- A blue light strip in the nose of a toy car, spreading the light of three LEDs 16 mm apart.
- Datum: nose tip at y 0, rearward positive; car's middle; heights from the ground, mm.
- The nose is bowed: 6 mm further back at 45 mm from the middle.
- Bumper window: 54.2 wide, top edge at 44.6, upper corners rounded 3.
- The lower body's rim closes the window from below at height 37. Its 1.2 mm wall continues downward; two ledges behind it stop at height 35.
- Two ribs, 9 mm either side of the middle, stand 3.4 behind the nose tip. The LED board's front is at 6.5.
- It goes in from above before the bumper does, and must not come out in a child's fingers.
- Crash load 54 N on the nose.
- One a car, 100,000 a year.

Trapping the strip between bumper, rim and ribs costs no screw and no glue, and the order of assembly allows it.

- Polycarbonate, because this part must pass light in the place that gets hit. It is moulded in a blue, frosted grade to blur the LEDs into a strip. Three of them 16 mm apart would still show as three spots: their board is only 3.4 behind the flange, and midway between two of them the lens would get about a twentieth of the light that it gets in front of one. The board's designer is therefore asked for nine in place of the brief's three, 4.5 mm apart, each at a third of the current, in a row at height 41: two of them are in line with the ribs, whose tops are at 39, and must stand above them. Midway between two, the flange then gets 2 × (3.4² / (3.4² + 2.25²))² = 0.97 of what one LED gives straight ahead, and in front of one 1 + 2 × (3.4² / (3.4² + 4.5²))² = 1.26, so the dimmest places have about three quarters of the light of the brightest. At the outermost LEDs, where the bow brings the flange to 2.5 from the board, they have about half, and 3 mm of frosted plastic has to blur what is left. The bar then glows along its middle 36 mm and fades toward its ends.
- The visible bar is 54 mm wide and 7.5 high, 0.1 clear of the window at its sides and top. It is 2 mm thick and follows the nose's bow.
- Behind it a 1 mm flange, 38 wide, reaches 1.5 mm down behind the lower rim and 0.5 up behind the bumper's edge. The lens cannot be pulled forward.
- The flange's back ends 3.1 mm behind the nose tip. At the ribs the bow brings it to less than 0.1 from them, so a blow passes into the lower body.
- The mould's gate sits on the flange, out of sight.

The part in build123d (millimetres):

```python
"""Bumper lens. Here y counts from midway between the axles, rearward positive: the nose tip is at -82.5."""

from build123d import *

WALL = 1.5
WHEEL_R = 37
AXLE_Z = WHEEL_R
UPPER_ENDS = [(AXLE_Z, -82.5, 72.5), (75, -80.5, 70.5)]  # height, nose, tail
NOSE_Y = UPPER_ENDS[0][1]
NOSE_BOW = 6
ENDS_HALF = 45
LENS_HALF, LENS_H, LENS_R, LENS_FLANGE = 27, 7.5, 3, 19


def lens_window(play=0):
    with BuildSketch(Plane.XZ.offset(-NOSE_Y - 6)) as window:
        with Locations((0, AXLE_Z)):
            RectangleRounded(2 * (LENS_HALF + play), 2 * (LENS_H + play), LENS_R)
    return Solid.extrude(window.sketch.face(), (0, -10, 0))


def bowed(half, front, back, low, high):
    arcs = [Edge.make_three_point_arc((-ENDS_HALF, y + NOSE_BOW, low), (0, y, low), (ENDS_HALF, y + NOSE_BOW, low)) for y in (front, back)]
    ends = [Edge.make_line(arcs[0] @ k, arcs[1] @ k) for k in (0, 1)]
    return Solid.extrude(Face(Wire(arcs + ends)), (0, 0, high - low)) & Solid.make_box(2 * half, 20, 20, Plane((-half, NOSE_Y - 5, 30)))

inner = NOSE_Y + WALL + 0.6
with BuildPart() as lens:
    add(bowed(LENS_HALF + 1, NOSE_Y + 0.1, inner, AXLE_Z, AXLE_Z + LENS_H + 1) & lens_window())
    add(bowed(LENS_FLANGE, inner, inner + 1, AXLE_Z - 1.5, AXLE_Z + LENS_H + 0.6))

result = lens.part
```
